- Datum: a flat backplate at z = 0, with a 20 mm gas port on the axis. This part spreads that jet evenly before it reaches a perforated face at z = 15.5 (open area 2,582 mm²), and must take most of the pressure drop.
- It sits in an aluminium 6061-T6 cup: recess 320 H9, ledge at z = 8, bore 316 mm below. Eight pockets, 9 mm wide, reach radius 167.5.
- Six pockets, from 0° every 60°, have M3 threads on a 326 mm circle for button-head screws, head 5.7 mm. The two at 90° and 270° are for jacking the part out; vent reliefs run under them.
- It seals to the backplate with a 304.39 × 3.53 mm O-ring, squeezed 20 to 28%, which must stay in either way up. The cup, not this part, touches the backplate.
- Vacuum, silane, fluorine, up to 150 °C; no trapped air.
- Yearly need: 200.

Sharing the cup's alloy, aluminium 6061-T6, lets both grow alike. The part is turned from 10 mm plate, then drilled and milled to its eared outline.

A 3 mm web carries 324 holes of 0.8 mm. Their 163 mm² is 6% of the face's open area, so they take most of the drop. Nine radii, spaced for equal areas, leave the middle shut for 69 mm, where the jet lands.

The raised rim brings the height to 7.9 mm, 0.1 mm short of the backplate. Its dovetail groove is 2.65 mm deep, so the O-ring is squeezed (3.53 − 2.75) / 3.53 = 22%. The mouth, about 3.3 mm after rounding, holds the ring in. One notch through each flank lets air out and stops 0.4 mm above the sealing floor.

The disc is 319.5 mm across, with ears 8 mm wide. Six have 3.4 mm clearance holes; two are tapped M3, for jacking and to vent the space outside the seal into the reliefs.

CAD program (CadQuery, mm):

```python
"""Blocker plate. z = 0 is the rim's face, 0.1 mm short of the backplate on which the cup's flange seats; +z points into the cup."""

from math import hypot, radians, sqrt, tan
import cadquery as cq

BODY_D = 340
EDGE_BREAK = 0.5
SEAT_DEPTH = 8
RIM_GAP = 0.1  # under the flange face, which seats first
BLOCKER_D, BLOCKER_T, BLOCKER_H = 319.5, 3, SEAT_DEPTH - RIM_GAP
RIM_ID, RIM_OD, RIM_H, RIM_R = 298, 317, BLOCKER_H - BLOCKER_T, 0.4
BLOCKER_HOLE_D = 0.8
BLOCKER_ROWS, BLOCKER_ROW_HOLES = 36, 9
RING_ID, RING_CORD = 304.39, 3.53
GROOVE_D = RING_ID + RING_CORD
GROOVE_DEPTH = 2.65  # 22% squeeze when the flange seats
GROOVE_MOUTH = 3
GROOVE_FLANK = 30  # filled 80% cold, 90% at 150 C
GROOVE_ROOT_R, GROOVE_LIP_R = 0.4, 0.2
NOTCH_W, NOTCH_L, NOTCH_DEPTH = 2, 5, 2.25
NOTCHES = ((30, 1), (210, -1))  # angle, and outward or inward
EAR_PCD, EAR_W, EAR_ROOT_R = 326, 8, 2.5
JACK_N, JACK_ANGLE = 2, 90
SCREW_N = 6
SCREW_D = 3
SCREW_CLEAR_D = 3.4


def blocker_radii():
    """One radial row of blocker holes: each feeds the same area, and the middle stays shut."""
    return [round(RIM_ID / 2 * sqrt((k + 0.5) / BLOCKER_ROW_HOLES)) for k in range(BLOCKER_ROW_HOLES)]


def corners(d, z, w=0):
    """The corners of a half section at height z, within a width w centred on diameter d."""
    reach = w / 2 + 0.1
    return cq.selectors.BoxSelector((d / 2 - reach, z - 0.1, -1), (d / 2 + reach, z + 0.1, 1))


def eared_disc(d, ear_w, h):
    """Disc of height h with the outline of the blocker plate."""
    disc = cq.Workplane("XY").circle(d / 2).extrude(h)
    for count, angle in ((SCREW_N, 0), (JACK_N, JACK_ANGLE)):
        disc = (
            disc.polarArray((EAR_PCD - ear_w) / 2, angle, 360, count)
            .slot2D(2 * ear_w, ear_w)
            .extrude(h)
        )
    return (
        disc.edges("|Z")
        .filter(lambda e: hypot(e.Center().x, e.Center().y) < d / 2 + 0.1)
        .fillet(EAR_ROOT_R)
    )


def blocker_section():
    """Half section of the turned blocker, before its ears are cut out."""
    groove_root = GROOVE_MOUTH + 2 * GROOVE_DEPTH * tan(radians(GROOVE_FLANK))
    points = [
        (0, RIM_H),
        (RIM_ID / 2, RIM_H),
        (RIM_ID / 2, EDGE_BREAK),
        (RIM_ID / 2 + EDGE_BREAK, 0),
        ((GROOVE_D - GROOVE_MOUTH) / 2, 0),
        ((GROOVE_D - groove_root) / 2, GROOVE_DEPTH),
        ((GROOVE_D + groove_root) / 2, GROOVE_DEPTH),
        ((GROOVE_D + GROOVE_MOUTH) / 2, 0),
        (RIM_OD / 2 - EDGE_BREAK, 0),
        (RIM_OD / 2, EDGE_BREAK),
        (RIM_OD / 2, RIM_H),
        (BODY_D / 2, RIM_H),
        (BODY_D / 2, BLOCKER_H),
        (0, BLOCKER_H),
        (0, RIM_H),
    ]
    # each groove corner is half the groove's width from GROOVE_D / 2
    section = (
        cq.Sketch()
        .polygon(points)
        .reset()
        .vertices(corners(GROOVE_D, GROOVE_DEPTH, groove_root))
        .fillet(GROOVE_ROOT_R)
        .reset()
        .vertices(corners(GROOVE_D, 0, GROOVE_MOUTH))
        .fillet(GROOVE_LIP_R)
        .reset()
    )
    for d in (RIM_ID, RIM_OD):
        section = section.vertices(corners(d, RIM_H)).fillet(RIM_R).reset()
    return section


turned = cq.Workplane("XZ").placeSketch(blocker_section()).revolve(360, (0, 0, 0), (0, 1, 0))
blocker = eared_disc(BLOCKER_D, EAR_W, BLOCKER_H).intersect(turned)

for angle, way in NOTCHES:
    blocker = (
        blocker.polarArray(GROOVE_D / 2 + way * (NOTCH_W + NOTCH_L) / 2, angle, 360, 1)
        .slot2D(NOTCH_L + NOTCH_W, NOTCH_W)
        .cutBlind(NOTCH_DEPTH)
    )

blocker = (
    blocker.polarArray(EAR_PCD / 2, 0, 360, SCREW_N)
    .circle(SCREW_CLEAR_D / 2)
    .cutBlind(BLOCKER_H)
    .polarArray(EAR_PCD / 2, JACK_ANGLE, 360, JACK_N)
    .circle(SCREW_D / 2)
    .cutBlind(BLOCKER_H)
)
for radius in blocker_radii():
    blocker = (
        blocker.polarArray(radius, 0, 360, BLOCKER_ROWS)
        .circle(BLOCKER_HOLE_D / 2)
        .cutBlind(BLOCKER_H)
    )

result = blocker
```
